The motor of a spin coater stands up through the floor of the wet bowl. Design the fixed cover that keeps resist and solvent off it. Heights are from the bowl's inside floor.

Under it: the motor's base, 37.9 in diameter and true to the spindle, reaches up to 1.5 and should centre the cover. The rotor is 35 in diameter up to 15.5, then 13 up to 20.5. Above that the spindle is 12 in diameter up to 25, turning at up to 10,000 rpm; its seal is a 12 x 18 x 3 lip seal.

Over it: the chuck spins with a skirt of 44 bore from 9.5 to 19.5, then a 25 bore up to 25, where its hub begins.

The bowl's floor is 1.5 thick, with a 41.7 hole and three 3.4 holes on a 49 circle, first at 90 degrees, for M3 x 6 screws from below. No liquid may pass at the floor or along the screws. 150 a year.

The surfaces that seal and locate are round and share the spindle's axis, so I turn it from 6061 bar and anodise it black.

The cap is bored to 38, a close fit on the motor's base, and clears the rotor by 1.5 mm at the side and 1 mm above. Its outside is 41.5, so the chuck's skirt turns round it with 1.25 mm of room and hangs well down over it. A 22 mm neck rises to 24 and holds the lip seal on the spindle, 1 mm below the hub.

The 62 mm flange is 8 thick, just under the skirt. Its M3 holes are blind: 6.5 mm with the drill's room, so 1.5 mm of solid metal closes each. The O-ring's groove, 55 inside, lies outside the screws and keeps them dry. A 1.3 mm spigot enters the bowl's hole.

CAD program (CadQuery, mm):

```python
"""Drip collar. With the O-ring under its flange and the seal in its neck it shuts the bowl off from motor and case."""

import math
import cadquery as cq


def polar(radius, angle):
    return radius * math.cos(math.radians(angle)), radius * math.sin(math.radians(angle))


def ring_of(count, circle, first):
    return [polar(circle / 2, first + 360 * k / count) for k in range(count)]


def tapped(size, entered):
    """Depth of a blind thread: what screws into it, and the tap's lead."""
    return entered + TAP_LEAD * PITCH[size]


EDGE_BREAK = 0.3
M3 = 3
PITCH = {3: 0.5, 4: 0.7, 5: 0.8, 6: 1, 12: 1, 36: 1.5}  # of each thread
TAP_LEAD, CHIP_ROOM = 2.5, 1.5  # in pitches: the tap's unfinished turns, and the drilled hole beyond them
GROOVE_WIDE, GROOVE_DEEP = 1.25, 0.8  # an O-ring's groove in a face, in cords
BOWL_T = 1.5
COLLAR_BORE, COLLAR_D, COLLAR_H, COLLAR_ROOF = 38, 41.5, 18, 1.5  # a closed cap over the motor
NECK_BORE, NECK_D, NECK_H = 15, 22, 24
NECK_SEAL_D, NECK_SEAL_W = 18, 3
COLLAR_FLANGE_D, COLLAR_FLANGE_T, COLLAR_SPIGOT = 62, 8, 1.3
COLLAR_RING_BORE, COLLAR_RING_CORD = 55, 1.5  # seals on the bowl's floor, outside the screws
COLLAR_SCREWS, COLLAR_SCREW_L = ring_of(3, 49, 90), 6  # from below, into blind holes
COLLAR_TAPPED = tapped(M3, COLLAR_SCREW_L - BOWL_T)


def sleeve(bore, outside, length):
    return cq.Workplane("XY").circle(outside / 2).circle(bore / 2).extrude(length)


def blind_threads(size, depth, points):
    """What drill and tap take out, from the face upward."""
    face = cq.Workplane("XY").pushPoints(points)
    thread = face.circle(size / 2).extrude(depth)
    drilled = face.circle((size - PITCH[size]) / 2).extrude(depth + CHIP_ROOM * PITCH[size])
    return thread.union(drilled)


def face_groove(bore, cord):
    """The room of an O-ring, from the face upward."""
    return sleeve(bore, bore + 2 * GROOVE_WIDE * cord, GROOVE_DEEP * cord)


spigot_face = cq.Workplane("XY", origin=(0, 0, -COLLAR_SPIGOT))

collar = (
    cq.Workplane("XY")
    .circle(COLLAR_FLANGE_D / 2)
    .extrude(COLLAR_FLANGE_T)
    .edges(">Z")
    .chamfer(EDGE_BREAK)
    .union(spigot_face.circle(COLLAR_D / 2).extrude(COLLAR_SPIGOT + COLLAR_H))
    .edges(">Z")
    .chamfer(EDGE_BREAK)
    .union(cq.Workplane("XY").circle(NECK_D / 2).extrude(NECK_H))
    .cut(spigot_face.circle(COLLAR_BORE / 2).extrude(COLLAR_SPIGOT + COLLAR_H - COLLAR_ROOF))
    .faces(">Z")
    .workplane(origin=(0, 0, NECK_H))
    .cboreHole(NECK_BORE, NECK_SEAL_D, NECK_SEAL_W)
    .edges("<Z or >Z")
    .chamfer(EDGE_BREAK)
    .cut(blind_threads(M3, COLLAR_TAPPED, COLLAR_SCREWS))
    .cut(face_groove(COLLAR_RING_BORE, COLLAR_RING_CORD))
)

result = collar
```
